- Stiffens the crossing of two round tubes in a trolley frame, where a hand lever's pull tries to rock one against the other.
- Datum: the point where they touch. The lower tube, 30 mm, runs along x. The upper one, 25 mm, lies across it, with its axis 12.5 mm above the datum.
- Moment at the crossing: about 125 N m in the plane of x and the vertical (an estimate).
- Free side: towards +x only.
- Room: a drum passes 50 mm above the lower tube. A wing screw's head is beside that tube at x = 38, so stay within 10 mm of its centre plane.
- Indoors, with oil drips; 3,000 a year.

Two round tubes touch at a point, so a weld there has little length along x to resist rocking. A small upright plate in the plane of the moment gives it that length.

Its foot stands on the lower tube from x = 8 to 55 mm. Its back is notched to 12.6 mm radius and fits round the upper tube with 0.1 mm to spare. It is 20 mm high at the notch and slopes down to a 3 mm nose, so that the stiffness fades out along the tube instead of ending at a step.

S235 plate, 5 mm thick, is easy to weld and stays well inside the room beside the screw. Laser cutting makes the notch and the outline in one pass, with no tool to pay for.

CAD program (CadQuery, mm):

```python
"""Gusset. Its foot, along x, stands on the lower tube; the upper tube lies in its notch, over the origin.

y is up. The plate runs from z = 0 to 5, so the datum where the tubes touch is at z = 2.5.
"""

import cadquery as cq

TUBE_D = 25
GUSSET_L, GUSSET_H, GUSSET_T, GUSSET_NOSE = 55, 20, 5, 3  # on the upper tube's +x side; spreads the lever's moment into it
GUSSET_TOE, GUSSET_NOTCH_R = 8, 12.6

notch = cq.Workplane("XY").center(0, TUBE_D / 2).circle(GUSSET_NOTCH_R).extrude(GUSSET_T)

gusset = (
    cq.Workplane("XY")
    .polyline([
        (GUSSET_TOE, 0),
        (GUSSET_L, 0),
        (GUSSET_L, GUSSET_NOSE),
        (TUBE_D / 2 + GUSSET_NOSE, GUSSET_H),
        (GUSSET_TOE, GUSSET_H),
    ])
    .close()
    .extrude(GUSSET_T)
    .cut(notch)
)

result = gusset
```
